The front half of a toy robot's left fist, 200,000 a year, meets a back half at a flat seam through the wrist's axis, and together they turn in the forearm and carry a moving block of fingers. From the forearm's end face, on that axis, the forearm, which is itself split, offers a 7.2 mm hole through a 1.5 mm wall, a wider slot behind it up to 3.75 mm deep, and a 7.4 mm bore for an O-ring of 5 × 1.5 mm; the finger block is 17.2 mm wide and swings 77° on 3 mm pegs, 18.5 mm down and 2 mm outward, with a 3 × 1 mm O-ring at each end; a 2.3 × 8 mm tapping screw comes from the back 7.4 mm down and 0.3 outward, and a trim plate's two 2.5 mm pegs enter along the seam from the outer side, 8.4 and 13.6 mm down. A child may pull the hand with 90 N.

The pull decides the wrist. Half of a flanged stub is moulded onto this half; the flange, 11 mm across, sits in the forearm's slot and can't leave until the forearm is opened. The two halves' 7 mm neck, with a 2.6 mm hole in it, has 33 mm² to carry 90 N, or 2.7 MPa. Where the neck meets the hand, the wall is 2.3 mm instead of the usual 1.5.

It is injection moulded ABS. The thumb, with its two grooves, belongs to this half, which saves a loose piece.

A bored boss takes one finger peg. Its inner face squeezes the small O-ring from 1 to 0.8 mm, so that the fingers stay where they are put. The opening for the fingers has edges that lean 3°, where the mould's halves shut on each other.

A 5 mm post stands 1.2 mm past the seam, locates the back half and takes the screw. Half of each hole for the trim plate lies in the seam, so no slide is needed.

CAD program (FreeCAD, mm):

```python
"""Left hand front."""

import FreeCAD as App
import Part
from FreeCAD import Vector
from math import cos, hypot, radians, sin, tan

WALL = 1.5
ROOT_WALL = 2.3  # where the hand hangs on its stub
DRAFT, RIB_DRAFT, ROUND_DRAFT, PIN_DRAFT = 1, 0.7, 1.2, 0.6  # of walls, ribs, round bosses and pins
SHUT_DRAFT = 3  # of a deep opening's edges, along which cavity and core shut on each other
PILOT_D = 1.9
POST_D, SPIGOT = 5, 1.2
PEG_D = 2.6
THIN_SQUEEZED = 0.8
FAR = 300
WRIST_R = 3.5
SWIVEL_FLANGE = -3.3
SWIVEL_END = -6.5
HAND_OUTLINE = [(-7, -0.3, 1), (6.6, -0.3, 1), (9, -6.5, 4), (9, -17, 3), (4.5, -23, 3), (-2.2, -21, 3), (-2.6, -14.5, 2), (-7.4, -9, 2)]
THUMB_OUTLINE = [(-2, -5), (-7.4, -5.4, 2), (-10.4, -11.5, 2), (-7.8, -15.3, 1.5), (-2, -12.5)]
THUMB_GROOVES = [(-8.2, -11.2), (-7, -13.2)]
HAND_DEPTH, HAND_SCREW, PLATE_AT = 11.5, (0.3, -7.4), (9, -10)
KNUCKLE = (2, -18.5)
KNUCKLE_D = 3
FINGER_W = 8.6
SIDE = -1  # the front half lies toward -y


def spot(axis, a, b, h):
    """The point at (a, b) across an axis and at h along it."""
    return Vector(*{"X": (h, a, b), "Y": (a, h, b), "Z": (a, b, h)}[axis])


def sign(v):
    return 1 if v > 0 else -1


def rect(a0, b0, a1, b1, r=0):
    return [(a0, b0, r), (a1, b0, r), (a1, b1, r), (a0, b1, r)]


def normals(points):
    """The inward normal of each edge of an outline."""
    edges = list(zip(points, points[1:] + points[:1]))
    turn = sign(sum(p[0] * q[1] - q[0] * p[1] for p, q in edges))
    out = []
    for p, q in edges:
        n = hypot(q[0] - p[0], q[1] - p[1])
        out.append((turn * (p[1] - q[1]) / n, turn * (q[0] - p[0]) / n))
    return out


def inset(points, by):
    """An outline of corners (a, b, radius) with its edges moved inward."""
    ns, out = normals(points), []
    for k, p in enumerate(points):
        (a0, b0), (a1, b1) = ns[k - 1], ns[k]
        q = points[(k + 1) % len(points)]
        reach = by / (1 + a0 * a1 + b0 * b1)
        convex = sign((q[0] - p[0]) * a0 + (q[1] - p[1]) * b0)
        r = p[2] if len(p) > 2 else 0
        out.append((p[0] + reach * (a0 + a1), p[1] + reach * (b0 + b1), r and max(r - convex * by, 0.3)))
    return out


def outline(axis, points, h):
    """The closed wire through corners (a, b, radius), at h along the axis."""
    at, corners = [spot(axis, p[0], p[1], h) for p in points], []
    radii = [p[2] if len(p) > 2 else 0 for p in points]
    for k, p in enumerate(at):
        if not radii[k]:
            corners.append((p, None, p))
            continue
        following = (k + 1) % len(at)
        back, on = at[k - 1] - p, at[following] - p
        half = back.getAngle(on) / 2
        reach = min(radii[k] / tan(half), back.Length * (0.49 if radii[k - 1] else 0.95), on.Length * (0.49 if radii[following] else 0.95))
        back, on = back * (1 / back.Length), on * (1 / on.Length)
        between = back + on
        middle = between * (reach * tan(half) * (1 / sin(half) - 1) / between.Length)
        corners.append((p + back * reach, p + middle, p + on * reach))
    edges = []
    for (start, middle, end), following in zip(corners, corners[1:] + corners[:1]):
        if middle is not None:
            edges.append(Part.Arc(start, middle, end).toShape())
        edges.append(Part.LineSegment(end, following[0]).toShape())
    return Part.Wire(edges)


def prism(axis, points, base, tip, wall=0, past=0, draft=DRAFT):
    """An outline drawn from base to tip, narrowing by the draft. It runs on past its base; wall gives the room inside it."""
    way, slope = sign(tip - base), tan(radians(draft))
    tip -= way * wall
    wires = [outline(axis, inset(points, wall + slope * way * (h - base)), h) for h in (base - way * past, tip)]
    return Part.makeLoft(wires, True, True)


def turned(axis, at, profile):
    """A profile of (radius, h, corner radius) turned about an axis."""
    solid = Part.Face(outline("Y", profile, 0)).revolve(Vector(0, 0, 0), Vector(0, 0, 1), 360)
    if solid.Volume < 0:
        solid.reverse()
    z_dir = spot(axis, 0, 0, 1)
    y_dir = z_dir.cross(Vector(-0.6, 0.8, -0.8))  # puts the seam where the surface is cut away
    turn = App.Rotation(y_dir.cross(z_dir), y_dir, z_dir, "ZXY")
    return solid.transformed(App.Placement(spot(axis, *at, 0), turn).toMatrix())


def rod(axis, at, d, base, tip, draft=0):
    """A round rod, d across at its base; a draft narrows it toward its tip, a negative one widens it."""
    return turned(axis, at, [(0, base), (d / 2, base), (d / 2 - abs(tip - base) * tan(radians(draft)), tip), (0, tip)])


def boss(axis, at, r, base, tip, edge=1):
    """A round boss of radius r at its tip."""
    return turned(axis, at, [(0, base), (r + abs(tip - base) * tan(radians(ROUND_DRAFT)), base), (r, tip, edge), (0, tip)])


def beyond(axis, side, seam=0):
    """All that lies on the other side of a seam."""
    return prism(axis, rect(-FAR, -FAR, FAR, FAR), seam, seam - side * FAR, draft=0)


def post(room, axis, at, seat, side, depth):
    """A screw post that ends at the seat, cored to depth, left standing in a room."""
    core = turned(axis, at, [(0, seat - side * 0.2), (PILOT_D / 2 + 0.45, seat - side * 0.2), (PILOT_D / 2, seat + side * 0.4),
                             (PILOT_D / 2 - depth * tan(radians(PIN_DRAFT)), seat + side * depth), (0, seat + side * depth)])
    return room.cut(rod(axis, at, POST_D, seat, seat + side * 40, -PIN_DRAFT)).fuse(core)


def blade(axis, points, top, side, draft=RIB_DRAFT):
    """A rib whose free edge is at top, thickening toward the wall."""
    return prism(axis, points, top, top + side * 32, draft=-draft)


def deep_notch(axis, points, seam, depth):
    """An opening from the seam to depth, as wide at its floor as the usual DRAFT would make it; its edges lean out from there by SHUT_DRAFT for the steel to shut on."""
    flare = abs(depth) * (tan(radians(SHUT_DRAFT)) - tan(radians(DRAFT)))
    return prism(axis, inset(points, -flare), seam, seam + depth, past=2.5, draft=SHUT_DRAFT)


def swivel(r, top):
    """The flanged stub of a swivel about z, whose wall's outer face is at z = 0."""
    under, lean = -WALL - 0.3, 0.08
    return turned("Z", (0, 0), [(0, top), (r, top), (r, under), (r + 2, under - lean), (r + 2, SWIVEL_FLANGE + lean), (r - 1, SWIVEL_FLANGE),
                                (r - 1, SWIVEL_END + 0.5), (r - 1.3, SWIVEL_END + 0.1), (1, SWIVEL_END), (0, SWIVEL_END)])


def hand_skin(wall=0):
    palm = prism("Y", HAND_OUTLINE, 0, SIDE * (HAND_DEPTH + 2), wall, past=4.5)
    thumb = prism("Y", THUMB_OUTLINE, 0, SIDE * (HAND_DEPTH - 1.5), wall, past=2.6)
    profile = [(-SIDE * 8, 3), (SIDE * 7.4, 3), (SIDE * (HAND_DEPTH + 0.4), -9.5), (SIDE * (HAND_DEPTH - 0.6), -26), (-SIDE * 8, -26)]
    return palm.fuse(thumb).common(prism("X", profile, -20, 20, wall, draft=0))


WRIST_PLACE = App.Placement(Vector(0, 0, 0), App.Rotation(Vector(0, 1, 0), 180))
PLATE_PEG = 2.6  # from a point 1 below the plate's middle


def placed(points, x, y, turn):
    """An outline turned and set at (x, y)."""
    c, n = cos(radians(turn)), sin(radians(turn))
    return [(x + p[0] * c - p[1] * n, y + p[0] * n + p[1] * c, p[2]) for p in points]


def hand_outside():
    outside = hand_skin()
    outside = outside.fuse(swivel(WRIST_R, 1.2).transformed(WRIST_PLACE.toMatrix()))
    outside = outside.fuse(boss("Y", KNUCKLE, 3.2, SIDE * 9.8, SIDE * (HAND_DEPTH + 0.8), edge=0.6))
    for at in THUMB_GROOVES:
        outside = outside.cut(prism("Y", placed(rect(-2.4, -0.35, 1.4, 0.35), *at, 30), 2 - HAND_DEPTH, -HAND_DEPTH, draft=-5))
    return outside


def hand_room():
    x, z = KNUCKLE
    room = beyond("Y", SIDE)
    room = room.fuse(hand_skin(WALL))
    room = room.fuse(deep_notch("Y", [(-3, z + 4.4), (x + 5.2, z + 4.4), (x + 5.2, z + 0.6), (13, z + 0.6), (13, z - 10), (-13, z - 10), (-13, z + 2.6), (-5, z + 2.6)], 0, SIDE * (FINGER_W + 0.6)))
    room = room.cut(rod("Y", KNUCKLE, 5.6, SIDE * (FINGER_W + THIN_SQUEEZED), SIDE * 12, -ROUND_DRAFT))
    room = room.fuse(rod("Y", KNUCKLE, KNUCKLE_D + 0.15, SIDE * 8, SIDE * 14))
    room = room.cut(blade("Y", rect(-10, HAND_OUTLINE[0][1] - ROOT_WALL, 10, -1), 0, SIDE))
    room = room.fuse(rod("Z", (0, 0), 2.6, -3.2, 8))
    for s in (1, -1):
        room = room.fuse(rod("X", (0, PLATE_AT[1] - 1 + s * PLATE_PEG), PEG_D, PLATE_AT[0] - 3, PLATE_AT[0] + 1))
    return post(room, "Y", HAND_SCREW, SPIGOT, SIDE, 10)


result = hand_outside().cut(hand_room()).removeSplitter()
Part.show(result)
```
